We need a base for a battery that slides into an earthed aluminium housing. It must insulate the battery, which reaches 40.2 V, and protect the soft heating pad under the cells.

Measure from the centre of the battery's underside. Two end plates, each 10 mm thick and 150 mm deep, stand on the base with their outer faces at x ±158.5. The heating pad, 293 × 144 mm, lies between them, flush with their feet. Above it are 12.9 kg of cells over a length of 296 mm.

Underneath, the base rests on four narrow bearers at x ±50 and ±150, which run front to back. They lie on rails of the housing. At the rear edge the rails come within 2.5 mm of the plates' feet, and base and bearers share that height. The housing's side walls are 322.9 mm apart at the narrowest. Expect −15 °C to about 65 °C. Yearly need: 50,000.

This part is an insulator that must also bridge 100 mm between bearers, in very little height. That calls for a stiff sheet, so I use epoxy glass laminate. Polycarbonate of the same thickness would sag about nine times as far under the cells.

The sheet is 1.5 mm thick, which leaves 1.0 mm for the bearers at the rear. Suppose the cells rest on it with their whole weight: 127 N over 296 mm is 0.43 N/mm. Across a 100 mm span that bends the sheet to 0.43 × 100² / 8 / (150 × 1.5² / 6) = 9.6 MPa, a small part of what the laminate bears.

It measures 317 × 150 mm, the footprint of the battery over its end plates. Both plates therefore stand on it, and nothing sticks out to catch as the battery slides in. The corners are rounded to 3 mm. There are no holes, so no path leads through it to the housing. It is routed from flat sheet.

CAD program (build123d, mm):

```python
"""Floor insulator. z = 0 is its own underside; the battery's underside lies on its top, at z = 1.5."""

from build123d import *

CELLS = 11
CELL_L = 148
CELL_T = 26
CELL_PAD = 1
FILM = 0.5
FLOOR_SHEET = 1.5
CELL_PITCH = CELL_T + CELL_PAD
CELL_XS = [(k - CELLS // 2) * CELL_PITCH for k in range(CELLS)]
STRAP_GAP = 0.5
PLATE_X, PLATE_T, PLATE_L = CELL_XS[-1] + CELL_T / 2 + FILM, 10, CELL_L + 2 * (FILM + STRAP_GAP)
BOARD_HOLE = 3.2
size = (2 * (PLATE_X + PLATE_T), PLATE_L)
thickness = FLOOR_SHEET
r = 3
holes = ()
d = BOARD_HOLE

with BuildPart() as sheet:
    with BuildSketch():
        RectangleRounded(*size, r)
        if holes:
            with Locations(*holes):
                Circle(d / 2, mode=Mode.SUBTRACT)
    extrude(amount=thickness)

result = sheet.part
```
